Please design the wall that closes the inner side of a tractor's rear wheel well. It keeps mud and stones off the electronics, and carries one end of a tray with 32 kg of boxes.

Datum: the ground under the rear axle, y forward, z up. The wall lies against the outer face of a 50 mm square post, y -250 to -200, which starts at z 1,100. Two M12 screws with 18 mm heads must pass through to the post at y -225, z 1,140 and 1,195. The wheel well's roof has its underside at z 1,919. A rolled mudguard, 994 mm inside radius and 3 mm thick, centred on y 0, z 925, stands on the wall's outer face from 7° below level at the front up to the roof. The axle tube, 274 mm across, passes through at the same centre. The tray meets the inner face at z 1,610, y -195 to 130.

We need 300 a year, half for each side.

A flat sheet does this job, because mudguard, roof, post and tray stiffen it once welded. I use 2 mm S235, laser-cut, with no bends. One blank then serves both sides of the tractor.

The front edge follows a radius of 997 mm, the mudguard's outer face, which leaves a corner to weld along. Behind the axle the sheet runs square up to the roof at z 1,919 and back to the post's rear face at y -250, so no gap stays open at the rear corner.

The lower edge lies at z 1,100 over the axle. The tube's top is at 925 + 137 = 1,062, so 38 mm stays free. Ahead of the axle the edge slopes down to z 804, where the mudguard ends.

Two 20 mm holes let the 18 mm screw heads through, so the screws clamp the post and not this thin sheet.

The model, in build123d:

```python
"""Inner wall, drawn flat: x here is the brief's y (forward), y is its z (up from the ground), and the sheet's thickness runs along z."""

import math
from collections import namedtuple
from build123d import *

def polar(radius, angle, centre=(0, 0)):
    return centre[0] + radius * math.cos(math.radians(angle)), centre[1] + radius * math.sin(math.radians(angle))


Tyre = namedtuple("Tyre", "diameter width bead rim_width lugs lug_high")
REAR_TYRE = Tyre(1850, 530, 965, 420, 20, 55)  # 520/85R38
AXLE_Z = REAR_TYRE.diameter / 2
POST_Y = -225
POST = 50
POST_BOLTS = [(POST_Y, 1140), (POST_Y, 1195)]
BELT = 1925  # lower edge of the top shell
POST_ACCESS = 20
BELT_Z = BELT - 6
INNER_WALL = 2
MUDGUARD = 3
MUDGUARD_RADIUS = 994
MUDGUARD_ANGLES = (-7, 85.5)
PANEL_Y = POST_Y - POST / 2


def outline(points):
    """A face through corners (x, y) or (x, y, radius)."""
    with BuildSketch() as sketch:
        Polygon(*[p[:2] for p in points], align=None)
        for x, y, radius in (p for p in points if len(p) > 2 and p[2]):
            fillet(sketch.vertices().sort_by_distance((x, y, 0))[0], radius)
    face = sketch.sketch.face()
    return face if face.normal_at().Z > 0 else -face


outer = MUDGUARD_RADIUS + MUDGUARD
low = polar(outer, MUDGUARD_ANGLES[0], (0, AXLE_Z))[1]
with BuildPart() as wall:
    with BuildSketch():
        with Locations((0, AXLE_Z)):
            Circle(outer)
        add(outline([(PANEL_Y, low), (0, low), (0, BELT_Z), (PANEL_Y, BELT_Z)]))
        add(outline([(PANEL_Y, 1100), (200, 1100, 60), (420, low, 60), (outer, low), (outer, BELT_Z), (PANEL_Y, BELT_Z)]), mode=Mode.INTERSECT)
        with Locations(*POST_BOLTS):
            Circle(POST_ACCESS / 2, mode=Mode.SUBTRACT)
    extrude(amount=INNER_WALL)

result = wall.part
```
